Over the load cables of a 150 A breaker, the outer part of a 1.5 mm steel front plate needs something to rest on and be riveted to, in a switchboard where plastics must not keep a fire going. Taking the row's middle and the top of the steel shelf behind the cables as datum, the plate's underside is at Z 95 and its two 6.3 mm push rivets are at Y ±35, with a grip of 4 mm and barbs that end 9 mm behind the plate's front face; three cables of up to 13 mm pass at Y 0 and ±35, centred at Z 24.5. The shelf is 2.5 mm thick and has a window on each side, 16.4 mm long and from Y 46.5 to 58.3, whose outer half belongs to the next row's support; 8,000 a year are fitted from the front, and they carry only the plate's edge and the push of a hand.

An arch leaves the cables free and needs no screws if it snaps into the shelf. I mould it in flame-retardant nylon, which is springy enough for the hooks; 8,000 a year pay for a mould. It lies on its side in the mould, so the whole profile, hooks included, opens without slides, and two side pins form the rivet holes.

The legs are 2.5 mm thick and stand against the windows' inner edges. Their hooks reach 2 mm inward under the shelf. The tips start 1 mm outside the edge and slope, so a push spreads the legs. Small feet on top of the shelf take the load.

The crown is also 2.5 mm thick, which with the plate makes the rivets' grip of 4 mm. A 2 mm rib, 14 mm deep under the crown, stiffens it and is cut away round the rivets' barbs. Down the legs it shrinks to 2 mm, so they can still spring, and 3 mm remain to the outer cables.

The part in build123d (millimetres):

```python
"""Cover support. A ribbed arch over the load cables that snaps into the bracket's windows and takes the row plate's push rivets."""

from math import radians, tan
from build123d import *

FRAME_T = 2.5
BLACK_RIVET = (273, 35)
RIVET_HOLE = 6.4
SUPPORT_W, SUPPORT_WALL, SUPPORT_SPAN, SUPPORT_RIB, SUPPORT_BARB = 16, 2.5, 93, 14, 2
LEAST_DRAFT = 0.6
SHOULDER_Z = 95
UP = (Align.CENTER, Align.CENTER, Align.MIN)
CUT, BOTH = Mode.SUBTRACT, (-1, 1)


def span(pair):
    return pair[1] - pair[0]


def outline(corners, plane=Plane.XZ):
    """A closed outline through corners (u, v) or (u, v, radius)."""
    points = [c[:2] for c in corners]
    clockwise = sum(a[0] * b[1] - b[0] * a[1] for a, b in zip(points, points[1:] + points[:1])) < 0
    with BuildSketch(plane) as shape:
        Polygon(*(points[::-1] if clockwise else points), align=None)
        for u, v, radius in (c for c in corners if len(c) == 3):
            fillet(shape.vertices().sort_by_distance((u, v, 0))[0], radius)
    return shape.sketch


def rectangles(plane, spots, w, h, radius=0):
    with BuildSketch(plane) as pattern:
        with Locations(*spots):
            RectangleRounded(w, h, radius) if radius else Rectangle(w, h)
    return pattern.sketch


def across(sketch, length, mode=Mode.ADD, draft=0):
    """Extrudes a sketch evenly to both sides of its plane."""
    extrude(sketch, amount=length / 2, both=True, taper=draft, mode=mode)


def posts(spots, d, z, mode=Mode.ADD, draft=0):
    """Round bosses or holes along Z, d across at z[0]."""
    far = d - 2 * abs(span(z)) * tan(radians(draft))
    with Locations(*[Location((x, y, z[0]), (180 * (span(z) < 0), 0, 0)) for x, y in spots]):
        Cone(d / 2, far / 2, abs(span(z)), align=UP, mode=mode) if draft else Cylinder(d / 2, abs(span(z)), align=UP, mode=mode)


y, w, under, catch = SUPPORT_SPAN / 2, SUPPORT_WALL, SHOULDER_Z - SUPPORT_WALL, -FRAME_T - 0.1
leg = [(y, under, 1.5), (y, w, 0.6), (y - 4, w), (y - 4, 0), (y, 0), (y, catch), (y - SUPPORT_BARB, catch), (y - SUPPORT_BARB, catch - 0.8), (y + 1, -9), (y + w, -9), (y + w, SHOULDER_Z, 4)]
rib = [(y + 1, under + 1), (y + 1, 1), (y - 2, 1), (y - 2, 32), (y - 10, under - SUPPORT_RIB, 5)]
with BuildPart() as support:
    across(outline(leg + [(-c[0], *c[1:]) for c in reversed(leg)], Plane.YZ), SUPPORT_W, draft=LEAST_DRAFT)
    with BuildSketch(Plane.YZ):
        add(outline(rib + [(-c[0], *c[1:]) for c in reversed(rib)], Plane.XY))
        add(rectangles(Plane.XY, [(s * BLACK_RIVET[1], under - 2) for s in BOTH], 10, 9, 1.5), mode=CUT)
    extrude(amount=1, both=True)
    posts([(0, s * BLACK_RIVET[1]) for s in BOTH], RIVET_HOLE, (SHOULDER_Z, under - 1), CUT)

result = support.part
```
